A vertical shaft turns the iron of a soldering robot by ±180°. At power-up its controller must know which way to turn to find zero, from any angle, with a single slotted photo sensor. Design what the sensor sees. 300 a year.

Seen from above, with the shaft's flat facing -y and angles counter-clockwise from +x:
- The shaft end is 12 mm in diameter, with a flat 4.5 mm from the axis.
- At zero, the beam lies at 142.5° and radius 19.4 mm. While the beam is blocked, the controller turns the shaft clockwise; while it is clear, counter-clockwise.
- The sensor's slot is 5 mm high. It opens toward the shaft, and the nearest corner of its floor is at radius 21.9 mm.
- The piece sits on a pulley hub of 25 mm diameter and is clamped by a 15 mm washer and the shaft's end screw.

With one sensor, a narrow flag would only say "here" or "not here". Half a disc says on which side of zero the shaft stands, so the controller turns the right way, and the disc's edge is the zero itself. This fails at ±180°: there the disc's other edge stands in the beam, and no flag on this shaft can tell the two ends apart. A wrong guess would wind the iron's cord by a full turn, so the controller has to keep the shaft within ±175°, 5° less at each end than asked. With the power off it can't, and a hand can turn the shaft past either end, as neither a brake nor a stop holds it. So before switching on, the user has to turn the iron back until its cord hangs without a twist. The lead engineer has to choose: accept ±175° and this task for the user, or allow a second sensor, on a half disc geared to turn half as fast as the shaft. That one would tell the side anywhere short of ±360°, and this flag would still give the zero, but it needs a pair of gears and room beside the shaft.

I cut it by laser from 1.5 mm DC01 and zinc it; there is nothing to bend. In the 5 mm slot it has 1.75 mm above and below.

The rim has a radius of 20.5 mm: 1.1 mm beyond the beam and 1.4 mm short of the slot's floor. The clear half is cut back to 11 mm radius, well inside the beam, and still gives the 15 mm washer a full seat.

The bore follows the shaft with its flat, 0.05 mm larger, so the flag can't be fitted at a wrong angle unless it is turned over. Then the zero would be 75° off, and a plain flag doesn't show which face is up: so the same laser engraves the word UP, 0.1 mm deep, on the upper face of its rim, where the washer leaves it in sight. That gap would leave some play, but the end screw clamps the flag, and so it doesn't move in use. It may be clamped a little askew, though: 0.05 mm at the flat and 0.05 mm of sideways shift, over half the flat's width of 4 mm, make up to 1.4° either way. So the zero is set anew in the controller each time the flag has been off.

The model, in build123d:

```python
"""R flag. Half a disc, keyed on the shaft's flat: it fills the sensor over one half of the range, so the way home is known from anywhere but the very ends at ±180°, and its edge is the zero."""

import math
from build123d import *

CUT = Mode.SUBTRACT


def both(v):
    return (-v, v)


def polar(radius, degrees):
    return (radius * math.cos(math.radians(degrees)), radius * math.sin(math.radians(degrees)))


BEARINGS = {"624": (4, 6.9, 13, 5), "6201": (12, 18.4, 32, 10)}  # bore, inner ring, outside, width
CAP_T = 1.5
SHAFT_FLAT_Y = -4.5
R_BEAM_ANGLE = 145.5
R_FLAG_R = (11, 20.5)
R_POSE = 3
MARK_DEEP = 0.1


def rect(u, v, radius=0, mode=Mode.ADD):
    with Locations((sum(u) / 2, sum(v) / 2)):
        size = abs(u[1] - u[0]), abs(v[1] - v[0])
        RectangleRounded(*size, radius, mode=mode) if radius else Rectangle(*size, mode=mode)


def band(radii, angles, mode=Mode.ADD):
    """A part of a ring about the origin."""
    arcs = [Edge.make_three_point_arc(polar(r, angles[0]), polar(r, sum(angles) / 2), polar(r, angles[1])) for r in radii]
    add(Face(Wire([*arcs, *(Edge.make_line(polar(radii[0], a), polar(radii[1], a)) for a in angles)])), mode=mode)


edge, (hub, rim) = R_BEAM_ANGLE - R_POSE, R_FLAG_R
with BuildPart() as flag:
    with BuildSketch():
        Circle(hub)
        band((hub - 1, rim), (edge - 180, edge))
    extrude(amount=CAP_T)
    with BuildSketch():
        Circle(BEARINGS["6201"][0] / 2 + 0.05)
        rect(both(hub), (-hub, SHAFT_FLAT_Y - 0.05), mode=CUT)
    extrude(amount=CAP_T, mode=CUT)
    with BuildSketch(Plane.XY.offset(CAP_T)):  # the word UP, engraved: turned over, the flag would put the zero 75° off
        rect((11.5, 14.5), (-2.5, 2.5))
        rect((12.2, 13.8), (-1.8, 3), mode=CUT)
        rect((15.5, 18.5), (-0.5, 2.5))
        rect((15.5, 16.2), (-2.5, 2.5))
        rect((16.2, 17.8), (0.2, 1.8), mode=CUT)
    extrude(amount=-MARK_DEEP, mode=CUT)

result = flag.part
```
